This board closes the underside of a bedroom dresser's case and passes the weight to a plinth. 5,000 a year, for indoor use.

Datum: middle of the front edge, on the upper face; x to the right, y to the rear.

- Four 15 mm uprights stand on it at x = ±312 and ±762, reaching back to y = 443. Their lower ends have 8 mm dowel holes at y = 128 and 384, and 2.8 mm screw pilots at y = 96 and 352.
- The plinth below is 1,488 mm long. Its long boards have screw pilots at x = ±192 and ±640, y = 22.5 and 425.5. Bearers stand directly under the inner uprights.
- A thin back panel lies against the rear edge at y = 443, with screws at x = ±160 and ±544, 7.5 mm below the upper face.
- The outer uprights' outer faces are at x = ±769.5. The board should show as a small lip beyond them.
- Each outer upright brings down up to 1,100 N, 18 mm outside the plinth's end.

The inner uprights stand over bearers, so the board bends only at its ends: 1,100 N × 18 mm = 19,800 N·mm. At 15 mm thick and 443 mm deep the section modulus is 16,600 mm³, which gives 1.2 MPa. Coated MDF is ample.

I route it from sheet at 1,543 × 443 mm, which leaves a 2 mm lip past each side. The corners have a 2 mm radius and both faces' edges are eased by 1 mm, so that the coat holds on them.

The dowel holes are 8 mm and stop at 10 mm, leaving 5 mm of board. Screws into the uprights come from below and are countersunk, because the bearers cover the heads of the inner ones. The plinth's screws go down from above, also countersunk. Four 2 mm pilots in the rear edge take the back panel.

The model, in CadQuery:

```python
"""Bottom."""

import cadquery as cq

BOARD, EASE, CORNER_R = 15, 1, 2
DOWEL_FACE = (8, 10)
SMALL_PILOT = (2, 15)
SINK = (4.5, 8)
WIDTH = 1543
DEPTH = 451
OVERHANG = 2
REAR = DEPTH - 8
INSIDE_X = WIDTH / 2 - OVERHANG - BOARD
NARROW = 430
WIDE = 635
COLUMN_GAP = 4.5
COLUMN_X = (WIDE + NARROW) / 2 + COLUMN_GAP
PARTITION_X = 2 * COLUMN_X - INSIDE_X - BOARD / 2  # inner uprights; centres each outer opening behind its drawer front, which is NARROW wide
UPRIGHTS = [-INSIDE_X - BOARD / 2, -PARTITION_X, PARTITION_X, INSIDE_X + BOARD / 2]
UPRIGHT_DOWELS = (128, 384)
UPRIGHT_SCREWS = (96, 352)
BACK_ACROSS = (-544, -160, 160, 544)
PLINTH_Y = 15
PLINTH_D = 418
PLINTH_SCREWS = (-640, -192, 192, 640)
BLOCK = 30
PLINTH_BOARDS = PLINTH_Y + BOARD / 2, PLINTH_Y + PLINTH_D - BOARD / 2
PLINTH_FIXINGS = [(x, y) for x in PLINTH_SCREWS for y in PLINTH_BOARDS]


def make_deck(depth):
    """The board with its eased edges, and dowel holes for the uprights."""
    return (
        cq.Workplane("XY", origin=(0, 0, -BOARD))
        .box(WIDTH, depth, BOARD, centered=(True, False, False))
        .edges("|Z")
        .fillet(CORNER_R)
        .faces("|Z")
        .edges()
        .fillet(EASE)
        .faces(">Z")
        .workplane(origin=(0, 0, 0))
        .pushPoints([(x, y) for x in UPRIGHTS for y in UPRIGHT_DOWELS])
        .hole(*DOWEL_FACE)
    )


result = (
    make_deck(REAR)
    .faces(">Z")
    .workplane(origin=(0, 0, 0))
    .pushPoints(PLINTH_FIXINGS)
    .cskHole(*SINK, 90, BLOCK)
    # seen from below, local y runs towards the front
    .faces("<Z")
    .workplane(origin=(0, 0, -BOARD))
    .pushPoints([(x, -y) for x in UPRIGHTS for y in UPRIGHT_SCREWS])
    .cskHole(*SINK, 90, BLOCK)
    # in the middle of the rear edge
    .faces(">Y")
    .workplane(origin=(0, REAR, -BOARD / 2))
    .pushPoints([(x, 0) for x in BACK_ACROSS])
    .hole(*SMALL_PILOT)
)
```
